Needed: 800 a year of the piece that holds a swivel bearing's inner ring up against its hub, in a precision stage.

Measured from the ring's lower face, on the bearing's axis:

- The inner ring has a 15 mm bore and is 18.7 mm across its face. The outer ring beyond it must stay free to turn.
- The hub's journal fills the bore from above and ends 1 mm inside this face. It has a central M3 thread.
- The well below is 23 mm in diameter and its floor is 2.9 mm from the face. Nothing may touch that floor, the screw's head included.
- The ring must be clamped without the piece meeting the hub first, and the piece must centre itself.
- It turns by ±5° with the table, in greased, clean surroundings.

With 2.9 mm of depth there is no room for a screw head on top of a washer. The washer is therefore 2.5 mm thick and countersunk, so the M3 head lies flush and 0.4 mm stays free under it.

Its 18.5 mm diameter covers the inner ring's face and stops short of the ring's edge. A 14.9 mm spigot centres it in the bore. The spigot is 0.7 mm high against the 1 mm left by the hub, and that 0.3 mm gap sends the screw's whole force into the ring.

It is a plain turned part in stainless 303: spigot and clamping face are cut together from the bar, then it is faced and countersunk from behind. A 0.3 mm chamfer leads the spigot in.

The part in build123d (millimetres):

```python
"""Clamp washer. z = 0 is the face on the inner ring."""

from build123d import *

CLEAR = {1.6: 1.8, 2: 2.4, 3: 3.4, 4: 4.5, 6: 6.6}
SUNK_HEAD = 2.24  # ISO 10642: head over thread diameter
LEAD_IN = 0.3
SWIVEL_BORE = 15
SWIVEL_W = 5
CLAMP_GAP = 0.3  # left between the spigot and the hub's journal, so that the washer bears on the inner ring
HUB_SHOULDER = 18.5
HUB_JOURNAL = 4
WASHER_T, WASHER_SPIGOT = 2.5, SWIVEL_W - HUB_JOURNAL - CLAMP_GAP
PILOT_PLAY = 0.05  # between spigot and bore on each side, so twice that comes off the spigot's diameter
ON_FLOOR = (Align.CENTER, Align.CENTER, Align.MIN)
HANGING = (Align.CENTER, Align.CENTER, Align.MAX)


def underside(z, points):
    """Places on a face that looks down."""
    return [Location((x, y, z), (180, 0, 0)) for x, y in points]


def drilled(d, depth):
    Cylinder(d / 2, depth, align=HANGING, mode=Mode.SUBTRACT)


def seat(d, depth, lead=LEAD_IN):
    """A bore with a lead-in chamfer."""
    drilled(d, depth)
    Cone(d / 2, d / 2 + lead, lead, align=HANGING, mode=Mode.SUBTRACT)


with BuildPart() as washer:
    Cylinder(HUB_SHOULDER / 2, WASHER_T, align=HANGING)
    Cylinder((SWIVEL_BORE - 2 * PILOT_PLAY) / 2, WASHER_SPIGOT, align=ON_FLOOR)
    chamfer(washer.edges().sort_by(Axis.Z)[-1], LEAD_IN)
    with Locations(underside(-WASHER_T, [(0, 0)])):
        seat(CLEAR[3], WASHER_T + WASHER_SPIGOT, (3 * SUNK_HEAD - CLEAR[3]) / 2)

result = washer.part
```
